A robotic mower's blades turn behind its front end, 41 mm above the ground at the lowest cut. Grass must reach them standing, but feet and branches must not. This part is the first barrier, and the blade guard behind it is the second.

Datum: ground under the rear axle's middle; x forward, y left, z up, mm.

- Mounts on the front carrier: a flat cast face at x = 450, from z = 86 upward, with two holes for 3.9 screws at y = ±38, z = 92.5.
- Bosses on the carrier begin above z = 101. The bumper's back comes to x = 497 when pushed in.
- The front wheels sweep a radius of 85 about (405, ±184). When they point straight ahead, their tyres' inner faces are at y = ±159.
- The blades sweep a radius of 120 about (210, 0). Their guard has seven runners in line with the comb's teeth, down to z = 37 at the lowest cut, which lift the blades over what passes under the comb.
- Must pass over a 30 mm lawn edge.
- Load: the mower can push with 170 N against something caught on one tooth.
- 30,000 a year, always wet or dusty.

Nine upright teeth at 29 mm pitch leave gaps of about 25 mm: grass passes, a shoe doesn't. They end at z = 48, above a 30 mm edge. Their lower front edges slope back, 22 mm in 36, and so slip past what gives way. They are too steep to climb a firm root: at a friction of 0.3, a push of 170 N lifts only 45 N, and about half of the mower's 21.7 kg, some 100 N, rests on the front wheels. Such a root holds the mower up.

The comb is of PA6-GF30. PP would take blows better and shed wet grass, but it is too weak for the plate. Teeth and back plate are one moulding, parted at the back, with each tooth thinning from 4 to 3 mm toward the front.

At z = 70, where a tooth leaves the plate, it is 30 mm deep and about 3.5 mm thick. 170 N at its tip gives 170 × 22 / 525 mm³ = 7 MPa.

The plate is 6 mm thick from z = 70 to 98 right across, and every tooth runs up it. A 3 mm plate of PP would miss the load. A push on the middle tooth would twist it on its way to the two screws, with 170 × 38 / 2 / 78 mm³ = 41 MPa of shear, and PP yields at about 17 MPa. If it were only 14 mm high outside the screws, a push on the tooth at y = 87 would bend it with 170 × 31 / 21 = 251 MPa. In the 6 mm plate the middle tooth's push gives 170 × 38 / 2 / 290 = 11 MPa of shear.

The last tooth on each side is there for small feet. The blades reach y = ±120 and the tyres begin at ±159, so a comb that ended at ±89 would leave 70 mm open on each side. This tooth stands at y = ±116, with its back at x = 465, where it clears the wheel's sweep by 4 mm. The plate slants forward to it and stays 6 mm thick. In front the tooth reaches x = 499, past the back of the pushed-in bumper, but it passes 10 mm below: the bumper's underside is at z = 95. The guard's seven runners stand behind the other seven teeth.

A push on the last tooth gives 170 × 33 / 168 = 33 MPa of bending where the carrier's edge ends, at y = 83, and 170 × 38 / 290 = 22 MPa of shear. Together they act like 51 MPa, about half of what wet PA6-GF30 bears.

One weak spot remains. The screws, 3.9 x 13, are only 6.5 mm above the carrier's lower edge, so the same push pulls them with 170 × 38 / 6.5 = 1 kN together. When a last tooth is caught, nearly all of that falls on the nearer screw. This needs a test, with blows on a last tooth as well.

Beside a straight wheel 41 mm stay open, but up to 64 mm when it steers outward. There the guard must stop a small foot, and so it must under the teeth, where 48 mm stay open right across. Both places need a test with a child's foot probe before the mower is let out.

The model, in CadQuery:

```python
"""Comb."""

import cadquery as cq

SIDES = (-1, 1)  # right, left


def both(half):
    """A plan that is symmetric about the x axis, from its left half."""
    return half + [(x, -y) for x, y in reversed(half) if y]


DRAFT = 1
SCREW_CLEAR = 4.4
NOSE_BACK = 450
COMB_PITCH, COMB_TEETH, COMB_TIP, COMB_SCREWS = 29, 9, 48, [(s * 38, 92.5) for s in SIDES]
COMB_WALL, COMB_END = 6, 465  # the plate, in PA6-GF30; x of the last teeth's backs, 4 clear of the wheels' sweep
COMB_PLAN = both([(NOSE_BACK - 1, 88.3), (466, 117), (473, 117), (NOSE_BACK + COMB_WALL, 88.3)])  # as thick where it slants


def through(points, reach=300):
    """A side outline drawn right across the mower."""
    return cq.Workplane("XZ").polyline(points).close().extrude(reach, both=True)


def comb_teeth():
    return [COMB_PITCH * (k - (COMB_TEETH - 1) / 2) for k in range(COMB_TEETH)]


plan = cq.Workplane("XY", origin=(0, 0, 60)).polyline(COMB_PLAN).close().extrude(50)
comb = (
    cq.Workplane("YZ", origin=(NOSE_BACK, 0, 84))
    .rect(240, 28)
    .extrude(25, taper=DRAFT)
    .intersect(plan)
)

for y in comb_teeth():
    back = COMB_END if abs(y) == max(comb_teeth()) else NOSE_BACK
    tooth = (
        cq.Workplane("YZ", origin=(back, y, (COMB_TIP + 97) / 2))
        .rect(4, 97 - COMB_TIP)
        .extrude(36, taper=0.8)
    )
    side = through([(back - 1, 40), (back + 12, 40), (back + 34, 76), (back + 34, 84), (back + 8, 98), (back - 1, 98)])
    comb = comb.union(tooth.intersect(side))

screws = (
    cq.Workplane("YZ", origin=(NOSE_BACK, 0, 0))
    .pushPoints(COMB_SCREWS)
    .circle(SCREW_CLEAR / 2)
    .extrude(COMB_WALL + 2)
)

result = comb.cut(screws)
```
